- Design the cloth on the outer side of a thin back pad, between the pad's 4 mm foam and a plastic back spring.
- Heights count from the lower edge of the hip belt below; widths are across the centre line.
- The spring is 70 mm wide at height 227, 44 at 303, 38 from 338 to 379 and 56 at 490. It ends at 508, and is curved like the back. None of its edges may bear on the wearer's back.
- The pad's lower end tucks behind the belt, whose top is at height 220.
- A press stud with a 10 mm base sits on the centre line at height 451, and must not be trapped under the cloth.
- A 20 mm webbing tab is sewn on near the stud, and carries only the pad.
- Binding covers 7 mm of the edge.
- Sweat, hand washing, 5,000 a year.

The cloth follows the spring's waisted outline but stays wider than it, so that the padding covers the hard edges along both sides. It is 85 mm wide at the bottom, 62 at the waist and 76 at the top, which is about 7 to 13 mm past the spring on each side. A straight strip as wide as the bottom would cover more of the back than the spring needs, and be hotter to wear.

It is 319 mm long, measured along the curve. The lower end starts 16 mm under the belt's top, and the upper end passes the spring's tip by about 7.5 mm. A cloth of 312 mm would pass the tip by only about 0.5 mm, which cutting and sewing can use up, and then the tip's hard edge may bear on the back. The designer of the pad's other layers is asked to match this: foam and lining 7 mm longer at the top than for a 312 mm cloth, and about 14 mm more binding round the edge. Corners of 14 mm radius let the binding turn without pleats.

An 11 mm hole gives the stud's base 0.5 mm all round. The material is a 0.5 mm polyester knit, which bends with the foam and dries fast. One die cuts outline and hole together, so the hole is always in place.

The part in build123d (millimetres):

```python
"""Pad face."""

import math
from collections import namedtuple
from functools import cache
from itertools import pairwise
from build123d import *

TAPE = 0.5
WEB = 1
PAD_FACE = 0.5
PLAY = 0.1  # between cloth and what it runs over
EYE_SLOPE = 30  # at which a loop closes behind its bar
LOCK_SLOPE = 45
LOCK_WEDGE = 35
BELT_Z, BELT_Y, BELT_LEAN = 436, -121, 5  # its lower edge at the back; it narrows upward
BELT_PLY = 2
SPINE_LEVEL = 6.5
SPINE_WALL = 4
ARCH_FROM, HOLLOW, ARCH_FLAT, HUMP = 230, (22, 190), 10, (29, 235)  # angle and radius of each curve
HEAD_RISE = 1
TAB_WINDOW = ((5.5, 416), (11.5, 436), (11.5, 470))
HEAD_SLIT = ((15.5, 488), (19.5, 499))
PAD_FROM, PAD_TO, PAD_R, PAD_TUCK_R = 204, 523, 14, 120  # along the arch; the top passes the spine's tip by 7.5
PAD_SIDE = ((42.5, PAD_FROM), (42, 230), (38, 268), (32.5, 318), (31, 368), (33.5, 425), (39, 490), (38, PAD_TO))
PAD_SNAP_H, PAD_TAB_END = 451, 13
SNAP_GAP = 4.2
SNAP_POST_D = 10


def sin(angle):
    return math.sin(math.radians(angle))


def cos(angle):
    return math.cos(math.radians(angle))


def tan(angle):
    return math.tan(math.radians(angle))


def facet(point, yaw, lean):
    """A place on the wearer that faces yaw from straight back toward his right, and leans in at the top."""
    return Pos(point) * Rot(0, 0, yaw) * Rot(90 - lean, 0, 0)


def within(place, point):
    return (place.inverse() * Pos(point)).position


Bend = namedtuple("Bend", "line angle radius before")
Cutting = namedtuple("Cutting", "pattern drape low thick mirrored")


class Drape:
    """How a flat pattern lies when it is worn: flat panels joined by round bends, walked out arm by arm from its home."""

    def __init__(self, home, heading=0):
        self.home, self.arms, self.ends = home, [], []
        self.arm(heading)

    def arm(self, heading):
        self.lie = Location()
        self.arms.append([])
        self.ends.append(Rot(0, 0, heading))
        return self

    @property
    def here(self):
        return self.home * self.lie * self.ends[-1]

    def on(self, length):
        self.ends[-1] *= Pos(0, length)
        return self

    @staticmethod
    def rolled(bend, arc):
        """The lie of the cloth so far into a bend."""
        up = math.copysign(bend.radius, bend.angle)
        return bend.before * bend.line * Pos(0, 0, up) * Rot(math.degrees(arc / up), 0, 0) * Pos(0, -arc, -up) * bend.line.inverse()

    @staticmethod
    def arc(bend):
        return bend.radius * math.radians(abs(bend.angle))

    def fold(self, angle, radius, skew=0):
        """Bends here, outward if the angle is positive."""
        bend = Bend(self.ends[-1] * Rot(0, 0, skew), angle, radius, self.lie)
        self.arms[-1].append(bend)
        self.lie = self.rolled(bend, self.arc(bend))
        return self.on(self.arc(bend) / cos(skew))

    def loop(self, way, radius, gap, skew=0, slope=EYE_SLOPE, ease=2.5):
        """Goes round a bar and comes back to lie gap from itself."""
        drop = radius * (1 + cos(slope)) - ease * (1 - cos(slope)) - gap
        return self.fold(way * (180 + slope), radius, skew).on(drop / sin(slope) / cos(skew)).fold(-way * slope, ease, skew)

    def locked(self, way):
        """From under the heel of a ladder lock's lip: up to the bar, round it, and down to turn in between the lip and the loaded run."""
        self.fold(LOCK_SLOPE, way.run).on(way.rise).fold(180 + LOCK_WEDGE, way.eye)
        return self.on(way.fall).fold(-LOCK_SLOPE - LOCK_WEDGE, way.tail)

    def onto(self, place, radius, level=0):
        """Runs on until it can bend into the plane of that place; or, as a layer at that level, along cloth that does so."""
        plane = Plane(self.here.inverse() * place * Pos(0, 0, level))
        out = plane.z_dir * math.copysign(1, plane.z_dir.Z)
        skew = math.degrees(math.atan(-out.X / out.Y))
        angle = math.degrees(math.atan2(-out.Y / cos(skew), out.Z))
        radius -= level * math.copysign(1, angle)
        return self.on(plane.origin.dot(out) / out.Y - radius * tan(abs(angle) / 2) / cos(skew)).fold(angle, radius, skew)

    def up_to(self, place):
        """Runs on to the x axis of that place."""
        here = Plane(place.inverse() * self.here)
        return self.on(-here.origin.Y / here.y_dir.Y)

    def flat(self, place):
        """Where a place on the present panel lies in the pattern."""
        return (self.home * self.lie).inverse() * place

    def seat(self, spot):
        """Where a place in the pattern lies when worn."""
        lie = Location()
        for arm in self.arms:
            for bend in arm:
                past = within(bend.line, spot.position).Y
                if past <= 0:
                    break
                lie = self.rolled(bend, min(past, self.arc(bend)))
        return self.home * lie * spot

    def panels(self, pattern):
        """The pattern in parts: (faces, lie) where it is flat, and (faces, bend, from, to) where it is bent."""
        def parted(faces, bend, past):
            knife = Plane(bend.line * Pos(0, past) * Rot(-90, 0, 0))
            halves = [half for face in faces for half in face.split(knife, Keep.BOTH) if half]
            halves = [f for half in halves for f in (half if isinstance(half, list) else half.faces())]
            return ([f for f in halves if (knife.to_local_coords(f.center()).Z > 0) == beyond] for beyond in (False, True))

        base, flats, rounds = pattern.faces(), [], []
        for arm in filter(None, self.arms):
            base, rest = parted(base, arm[0], 0)
            for bend, following in zip(arm, [*arm[1:], None]):
                steps = math.ceil(abs(bend.angle) / 110)
                for start, end in pairwise(self.arc(bend) * k / steps for k in range(steps + 1)):
                    zone, rest = parted(rest, bend, end)
                    rounds.append((zone, bend, start, end))
                zone, rest = parted(rest, following, 0) if following else (rest, [])
                flats.append((zone, self.rolled(bend, self.arc(bend))))
        return [(base, Location()), *flats], rounds


def curled(face, bend, start, end, low, thick):
    """A part of a pattern that lies in a bend: a tube's wall, cut square to its surface."""
    up, middle = math.copysign(bend.radius, bend.angle), (start + end) / 2
    inner, outer = sorted(abs(up - level) for level in (low, low + thick))
    face = face.moved(bend.line.inverse())

    def seen_from_axis(wire, depth):
        edges = []
        for edge in wire.order_edges():
            run = edge @ 1 - edge @ 0
            steps = 1 if edge.geom_type == GeomType.LINE and min(abs(run.X), abs(run.Y)) < 1e-6 else 12
            flat = [edge @ (k / steps) for k in range(steps + 1)]
            points = [(p.X, depth * math.tan((p.Y - middle) / bend.radius), -math.copysign(depth, up)) for p in flat]
            edges.append(Edge.make_line(*points) if steps == 1 else Edge.make_spline(points, parameters=list(range(steps + 1))))
        return Wire(edges)

    box = face.bounding_box()
    end_plane = Plane((box.min.X - 1, 0, 0), x_dir=(0, 0, up), z_dir=(1, 0, 0))
    wall = Solid.make_cylinder(outer, box.size.X + 2, end_plane) - Solid.make_cylinder(inner, box.size.X + 2, end_plane)
    outline, *holes = [Solid.make_loft([seen_from_axis(wire, depth) for depth in (inner / 2, outer * 1.1)], True)
                       for wire in (face.outer_wire(), *face.inner_wires())]
    part = (wall & outline).cut(*holes) if holes else wall & outline
    return [s.moved(bend.before * bend.line * Pos(0, 0, up) * Rot(math.degrees(middle / up), 0, 0)) for s in part.solids()]


def cloth_parts(pattern, drape, low, thick):
    flats, rounds = drape.panels(pattern)
    return ([Solid.extrude(face.moved(lie * Pos(0, 0, low)), Plane(lie).z_dir * thick) for faces, lie in flats for face in faces]
            + [solid for faces, *bend in rounds for face in faces for solid in curled(face, *bend, low, thick)])


def draped(pattern, drape, low, thick):
    """The pattern cut from cloth so thick, and laid along the drape with its underside at level low."""
    with BuildPart() as cloth:
        add(cloth_parts(pattern, drape, low, thick))
    cloth.part.cutting = Cutting(pattern, drape, low, thick, False)
    return cloth.part


BACK = facet((0, BELT_Y, BELT_Z), 0, BELT_LEAN)
ARCH = Drape(BACK * Pos(0, 0, SPINE_LEVEL)).on(ARCH_FROM).fold(*HOLLOW).on(ARCH_FLAT).fold(-HUMP[0], HUMP[1])
PAD_LEVEL = -PLAY - TAPE
PAD_LIE = Drape(BACK * Pos(0, 0, -BELT_PLY - 2 * TAPE - PLAY))  # the pad's lower end tucks into the belt
PAD_LIE.onto(ARCH.seat(ARCH.arms[0][1].line) * Pos(0, 0, PAD_LEVEL), PAD_TUCK_R).onto(ARCH.here * Pos(0, 0, PAD_LEVEL), HUMP[1])


def on_head(h, level):
    """A place on the straight head of the spine."""
    return Drape(ARCH.here * Pos(0, 0, level)).up_to(BACK * Pos(0, h)).here


def pad_tab_lie():
    """Sewn to the pad, up through the head slit, down over the bar and buttoned to itself in the window."""
    under, over = PAD_LEVEL + WEB / 2, HEAD_RISE + SPINE_WALL + PLAY + WEB / 2
    tab = Drape(on_head(PAD_SNAP_H, under)).up_to(BACK * Pos(0, HEAD_SLIT[0][1] - 1)).fold(180, (over - under) / 2)
    tab.up_to(BACK * Pos(0, TAB_WINDOW[-1][1] - 1)).fold(12, 4).onto(tab.home * Pos(0, 0, SNAP_GAP + WEB), 4).up_to(tab.home)
    snap = tab.ends[0]
    return tab.on(PAD_TAB_END).arm(180).on(PAD_TAB_END), [Location(), snap]


PAD_TAB, PAD_TAB_HOLES = pad_tab_lie()


@cache
def pad_pattern():
    with BuildSketch() as pattern:
        with BuildLine():
            Spline(*PAD_SIDE)
            Line((0, PAD_FROM), PAD_SIDE[0])
            Line((0, PAD_TO), PAD_SIDE[-1])
            mirror(about=Plane.YZ)
        make_face()
        fillet(pattern.vertices().filter_by(lambda v: abs(v.X) > 1), PAD_R)
    return pattern.sketch


with BuildSketch() as pattern:
    add(pad_pattern())
    with Locations(tuple(PAD_LIE.flat(PAD_TAB.home).position)[:2]):
        Circle(SNAP_POST_D / 2 + 0.5, mode=Mode.SUBTRACT)

result = draped(pattern.sketch, PAD_LIE, -PAD_FACE, PAD_FACE)
```
